Each track of a small rover has its own shaft, from the gearbox out to the driving wheel. The two lie in line and must turn independently. Distances in mm outward from the rover's middle.

- Two brass eyelets, bore 3.1, at 0.6 to 4.6 and 18.8 to 22.8.
- Gear hub at 13.6 to 18.6, round bore 3.1, held by a screw that presses on the shaft's side.
- Wheel: plastic, with a hexagon bore 2.66 across flats that ends blind at 50. It grips smooth surfaces and is pushed on and pulled off by hand.
- The track pulls sideways at 43.5, with up to 9.3 N when it jams.
- Torque 26 mN·m running, 150 mN·m at stall; 211 rpm.
- Dry classrooms, handled by pupils.
- 4,000 pieces a year.

The wheel wants a hexagon and the eyelets want 3 mm. Drawn hexagon bar, 2.6 mm across flats, gives both, since it measures 3.0 mm over its corners. It is sawn to length and needs no milling or knurling. The gear hub's screw finds a flat anywhere along it.

The price is that the shaft runs on six corners, so the eyelets will wear faster than with a round journal. At 211 rpm I accept that.

Bending is worst at the outer eyelet's end: 9.3 × (43.5 - 22.8) = 193 N·mm. With a section modulus of 1.83 mm³ that is 105 MPa, low for drawn free-cutting steel.

The length is 49.5 mm. The outer end meets the wheel's blind floor at 50, and the inner end stops 0.5 mm short of the middle, so the two shafts never touch. Both ends are chamfered to enter bores easily. Zinc plating keeps rust off where hands reach it.

The model, in OpenSCAD:

```openscad
// Output shaft. Its z runs outward from its inner end, which lies 0.5 mm from the rover's middle.

$fn = 96;

LEAD_IN = 0.3;
SHAFT_D = 3;  // over the hexagon's corners
HEX_AF = 2.6;
OUTPUT_SHAFT_L = 49.5;

end_r = HEX_AF / 2 - LEAD_IN;
clear_r = SHAFT_D / 2 + 0.1;

module shaft() {
    intersection() {
        linear_extrude(OUTPUT_SHAFT_L)
            circle(r = HEX_AF / 2 / cos(30), $fn = 6);
        // both ends are chamfered
        rotate_extrude()
            polygon([
                [0, 0],
                [end_r, 0],
                [clear_r, clear_r - end_r],
                [clear_r, OUTPUT_SHAFT_L - (clear_r - end_r)],
                [end_r, OUTPUT_SHAFT_L],
                [0, OUTPUT_SHAFT_L]
            ]);
    }
}

shaft();
```
